This part closes the left end of a 2 mm sheet hood over a header's drive. Distances run back from the hood shell's front face and up from the plate on which the hood stands. The shell's outside is 265 mm high, flat to 263 mm back, then falls at 28 degrees to its open rear at 467 mm. The part must join the shell along front, roof and slope. A fixed spring tube, 60.3 mm in diameter, passes out through this end, its axis 356 mm back and 92 mm up; below it lies a bracket foot 96 mm wide and 8 mm thick. The hood is lifted straight off for service, and sees rain and crop dust. One per machine, 150 a year.

Lifting the hood straight up rules out a round hole for the spring tube. The panel has a notch open at the bottom instead, 108 mm wide and 132 mm high. It clears the bracket foot by 6 mm on each side and the tube's top by about 10 mm.

The panel is 2 mm S235, laser cut and folded on a press brake. At 150 a year a pressed end cap would not pay for its tool.

Three flanges, along the front, the roof and the slope, fold inward at 90 degrees with a 2 mm inside radius. They lap 14 mm over the outside of the shell, where a spot welder reaches both sheets. Rain on the flat roof meets the flange's free edge, though, and can creep between the sheets. Each flange stops short of the corners and has slanted ends, so neighbouring flanges do not collide when folded. This leaves a slit 2 mm wide and about 12 mm long at each of the two corners between flanges. After welding, seam sealer must go along the flanges' free edges and into these slits; then the panel is painted with the hood.

The part in FreeCAD (millimetres):

```python
"""Hood left end. y runs back, with the shell's front face at y = 178; z runs up from the plate on which the hood stands."""

from math import atan2, cos, degrees, dist, radians, sin, tan

import FreeCAD as App
import Part
from FreeCAD import Vector


def polar(r, angle, about=(0, 0)):
    return about[0] + r * cos(radians(angle)), about[1] + r * sin(radians(angle))


def heading(a, b):
    return degrees(atan2(b[1] - a[1], b[0] - a[0]))


MODULE = 4
N_FRONT = 70
N_LOWER = 63
N_SPINDLE = 34


def apart(n1, n2):
    return MODULE * (n1 + n2) / 2


ROTOR_X = 280
ROTOR_R = (ROTOR_X, 0)
STUD_R = polar(apart(N_LOWER, N_SPINDLE), 144, ROTOR_R)
FRONT_X = apart(N_FRONT, N_FRONT) / 2
FRONT_Y = STUD_R[1] + (apart(N_LOWER, N_LOWER) ** 2 - (FRONT_X - STUD_R[0]) ** 2) ** 0.5
FRONT_L = (-FRONT_X, FRONT_Y)
SWING = 15
HOOD_T = 2
HOOD_LEFT = -334
HOOD_FRONT = 178
HOOD_H = 265
HOOD_RIDGE = 441
HOOD_REAR = 645
HOOD_SLOPE = 28
HOOD_LAP = 14
SPRING_SEAT = polar(170, 90 - SWING / 2, FRONT_L)


def hood_drop(y):
    return (y - HOOD_RIDGE) * tan(radians(HOOD_SLOPE))


def polygon_face(points):
    return Part.Face(Part.makePolygon([*points, points[0]]))


def lap(a, b):
    """Lap bent up at the sheet's edge from a to b (metal on the left), inside radius HOOD_T."""
    a, b = polar(6, heading(a, b), a), polar(-6, heading(a, b), b)
    width = dist(a, b)
    along = Vector(0, *polar(1, heading(b, a)))
    normal = Vector(1, 0, 0)
    # on the bend's axis, x along the edge and y outward
    axis = App.Placement(
        Vector(HOOD_LEFT + HOOD_T, *b),
        App.Rotation(along, normal.cross(along), normal, "ZXY"),
    )
    bend = polygon_face([
        Vector(0, HOOD_T, 0),
        Vector(width, HOOD_T, 0),
        Vector(width, 2 * HOOD_T, 0),
        Vector(0, 2 * HOOD_T, 0),
    ]).revolve(Vector(0, 0, 0), Vector(-1, 0, 0), 90)
    leg = polygon_face([
        Vector(0, HOOD_T, 0),
        Vector(width, HOOD_T, 0),
        Vector(width - HOOD_LAP / 2, HOOD_T, HOOD_LAP),
        Vector(HOOD_LAP / 2, HOOD_T, HOOD_LAP),
    ]).extrude(Vector(0, HOOD_T, 0))
    shape = bend.fuse(leg)
    shape.Placement = axis
    return shape


inset = HOOD_T / cos(radians(HOOD_SLOPE))
front, top, notch = HOOD_FRONT + HOOD_T, HOOD_H - HOOD_T, SPRING_SEAT[1]
rim = [
    (HOOD_REAR, HOOD_H - inset - hood_drop(HOOD_REAR)),
    (HOOD_RIDGE - HOOD_T * tan(radians(HOOD_SLOPE / 2)), top),
    (front, top),
    (front, 0),
]
outline = [*rim, (notch - 54, 0), (notch - 54, 132), (notch + 54, 132), (notch + 54, 0), (HOOD_REAR, 0)]  # notch for the spring tube
end = polygon_face([Vector(HOOD_LEFT - HOOD_T, y, z) for y, z in outline]).extrude(Vector(HOOD_T, 0, 0))
end = end.multiFuse([lap(a, b) for a, b in zip(rim, rim[1:])]).removeSplitter()

result = end
Part.show(result)
```
